We need a shield in front of a plug-in relay's mains contacts. It also carries the indicator flag and steadies the hand-test stem. In mm, x forward from the body's centre, y across, z up from the blade tips:

- Base: deck z=10.8, underside z=6.4 with 0.4 free below, except at two ribs that fill it at y=±3.95 to ±4.85 and end at x=10.65; slots 0.9 x 2.92 at x=11.2, y=±5.9. Fins up to z=18.2 end at x=10.55.
- Inner contact posts: x=9.55, y=±0.8 to ±3.6, top z=15.1. A tool bends them from the front, with the shield in place.
- Stem: 2.0 diameter, x=11.2, y=-3.2. Its reed, 1.6 wide, reaches x=11.4 and down to z=19.1.
- Flag: pin 1.1 diameter, y=8.0 to 6.0, axis x=11.1, z=23.5; turns 9°.
- Carrier knuckle: 1.3 diameter, y=-8.7 to -7.5, z=22.4, swings x=7.2 to 6.7.
- Cover walls: y=±9.0, x=12.4.

Class V-0. Quantity: 1,000,000 a year, one per relay.

Four things move past or in this wall, and a tool must still reach the posts behind it. PBT-GF30 V0, injection moulded, gives an insulating wall whose tangs can be heat staked.

- The wall is 1.2 thick at its top, z=24.0, and thins downward with the draft.
- A door 7.7 wide and up to z=17.2 clears the inner posts by at least 0.2 a side and 2.1 above, so the tool can reach them with the shield in place.
- The stem's slot is 2.2 wide, 0.1 a side. Its floor at z=18.7 stays 0.4 below the reed.
- The flag's bearing is a blind 1.25 hole, 2.0 deep, made by a slide. The wall ends at y=7.95, 0.05 short of the flag.
- A 0.8 cheek runs back along the near side. Its notch leaves 0.3 beside the knuckle at both ends of the swing.
- The tangs are 0.08 wider than their slots. Their staked heads are 0.4 high, which fills the space under the base. Centred on its tang, each head would run 0.25 into the end of a rib there. So the heads sit 0.35 forward, at x=10.75 to 12.35, which clears the ribs by 0.1. Each is flush with its tang behind, and grips the base by 0.7 in front of the slot and 0.39 at each end.

CAD program (build123d, mm):

```python
"""Shield. A wall on two legs in front of the contacts, with a cheek round the carrier's leg and a bearing for the flag."""

from build123d import *

DRAFT = 0.5
WALL = 0.8
PLAY = 0.1
RUNNING = 0.2
STAKE_H = 0.4
BASE_Z = 6.4
DECK = 10.8
RIB_T = 0.9
YOKE_TOP = 33.5
POLE_X = 5.4
SWING = 2.4  # degrees that the carrier turns about its hinge; this moves the knuckle 0.5
KNUCKLE_X = 1.3
NEAR_KNUCKLE = -11.2
FAR_KNUCKLE = -13.2
HINGE = Pos(POLE_X, 0, YOKE_TOP)
OPEN = HINGE * Rot(0, -SWING, 0)
SHIELD_X, SHIELD_T, SHIELD_TOP, SHIELD_Y = 11.2, 1.2, 24.0, 8.95
DOOR_W, DOOR_TOP = 7.7, 17.2  # the setting tool reaches the inner posts through it
TANG_W, TANGS = 3.0, [(SHIELD_X, -5.9), (SHIELD_X, 5.9)]
HEAD_SHIFT = 0.35  # the staked heads sit forward on their tangs, clear of the ribs under the base
CHEEK_X, CHEEK_H, LEDGE_X, LEDGE_Y = 4.7, 4.2, 8.9, -6.0
FLAG_X = 11.1
FLAG_Y = 8.0
FLAG_Z = 23.5
BEARING_D = 1.25
BEARING_L = 2.0
BUTTON_Y = -3.2
STEM_D = 2.0


def level(z):
    return Plane.XY.offset(z)


def side(y):
    """The x-z plane at y; it extrudes toward -y."""
    return Plane.XZ.offset(-y)


def outline(plane, corners):
    with BuildSketch(plane) as sketch:
        Polygon(*[c[:2] for c in corners], align=None)
        for u, v, r in (c for c in corners if len(c) == 3 and c[2]):
            fillet(sketch.vertices().sort_by_distance((u, v, 0))[0], r)
    return sketch.sketch


def rect(plane, u0, u1, v0, v1, r=0):
    return outline(plane, [(u0, v0, r), (u1, v0, r), (u1, v1, r), (u0, v1, r)])


def centred(plane, w, h, r=0, at=(0, 0)):
    return rect(plane, at[0] - w / 2, at[0] + w / 2, at[1] - h / 2, at[1] + h / 2, r)


def discs(plane, d, *centres):
    with BuildSketch(plane) as sketch:
        with Locations(*centres or [(0, 0)]):
            Circle(d / 2)
    return sketch.sketch


NEAR_AT, FAR_AT = ((OPEN * Pos(KNUCKLE_X, 0, z)).position for z in (NEAR_KNUCKLE, FAR_KNUCKLE))
NOTCH = (POLE_X + KNUCKLE_X - 0.95, NEAR_AT.X + 0.95, NEAR_AT.Z - 1.05)


def finger_way():
    # The slot in the shield that guides the button's stem to the reed
    with BuildPart() as way:
        extrude(centred(level(DOOR_TOP + 1.5), 4, STEM_D + RUNNING, at=(SHIELD_X, BUTTON_Y)), 10, taper=-DRAFT)
    return way.part


staked = True

x0, x1, end = SHIELD_X - SHIELD_T / 2, SHIELD_X + SHIELD_T / 2, FLAG_Y - PLAY / 2
with BuildPart() as shield:
    extrude(rect(level(SHIELD_TOP), x0, x1, -SHIELD_Y, end), DECK - SHIELD_TOP, taper=DRAFT)
    extrude(centred(level(DECK), 4, DOOR_W, at=(SHIELD_X, 0)), DOOR_TOP - DECK, taper=DRAFT, mode=Mode.SUBTRACT)
    for at in TANGS:  # pressed in, and heat staked under the base
        tang, head = centred(level(DECK), RIB_T, TANG_W, at=at), centred(level(BASE_Z), RIB_T + 0.7, TANG_W + 0.7, 0.3, (at[0] + HEAD_SHIFT, at[1]))
        extrude(tang, BASE_Z - DECK - (0 if staked else STAKE_H * head.area / tang.area))
        if staked:
            extrude(head, -STAKE_H)
    add(finger_way(), mode=Mode.SUBTRACT)
    extrude(rect(level(SHIELD_TOP), CHEEK_X, x1, -SHIELD_Y, WALL - SHIELD_Y), -CHEEK_H, taper=DRAFT)
    extrude(rect(level(SHIELD_TOP), LEDGE_X, x1, -SHIELD_Y, LEDGE_Y), -WALL, taper=DRAFT)
    extrude(rect(side(-SHIELD_Y), *NOTCH, SHIELD_TOP + 2, 0.85), -1, mode=Mode.SUBTRACT)
    extrude(centred(side(end), 2.3, 2.6, 1, (FLAG_X, FLAG_Z)), BEARING_L + WALL)
    extrude(discs(side(end), BEARING_D, (FLAG_X, FLAG_Z)), BEARING_L, mode=Mode.SUBTRACT)

result = shield.part
```
